The front hood of a tracked mower, about 15 kg of sheet steel, comes off forwards by hand. Four fixed supports carry it, all pointing forward. Design that support; 120 are needed a year.

Measured forward from the face of the wall that it stands on:

- the wall is 6.35 mm thick and has a 12.3 mm hole for it;
- the hood's tab, 3 mm thick with a 12.5 mm hole, must come to rest with its rear face at 22 mm;
- two rubber latches pull the hood rearward with 100 N each. If they stretch on a steep slope, the hood must slide at least 40 mm before it can drop;
- while the hood is being fitted, one support may carry all of it near its tip;
- one person must find all four holes without seeing them.

A round peg, turned from S355 bar, suits a round hole and welds well to the wall. Its 12 mm spigot fills the wall's thickness, so it stands square before it is welded.

A 20 mm collar, 22 mm long, is the stop for the tab. Ahead of it the peg is 12 mm thick, which leaves 0.5 mm of play in the tab. It ends at 75 mm, so the tab slides 43 mm before it leaves the straight shank, and 53 mm before it is free. The last 10 mm taper to 6 mm and find the hole by themselves.

The weakest section is the 12 mm shank at the collar. The whole hood hung where the taper starts gives 15 × 9.81 × 43 mm = 6.3 N m, or about 37 MPa. A thinner peg would also hold, but 12 mm survives knocks while the hood is off.

CAD program (CadQuery, mm):

```python
"""Hood peg."""

import cadquery as cq

T6 = 6.35
PEG_D = 12
PEG_COLLAR = (20, 22)
PEG_L = 75
CHAMFER = 0.5

d, long = PEG_COLLAR

result = (
    cq.Workplane("XZ")
    .polyline(
        [
            (0, -T6),
            (PEG_D / 2 - CHAMFER, -T6),
            (PEG_D / 2, -T6 + CHAMFER),
            (PEG_D / 2, 0),
            (d / 2, 0),
            (d / 2, long - CHAMFER),
            (d / 2 - CHAMFER, long),
            (PEG_D / 2, long),
            (PEG_D / 2, PEG_L - 10),
            (PEG_D / 4, PEG_L),
            (0, PEG_L),
        ]
    )
    .close()
    .revolve(360, (0, 0), (0, 1))
)
```
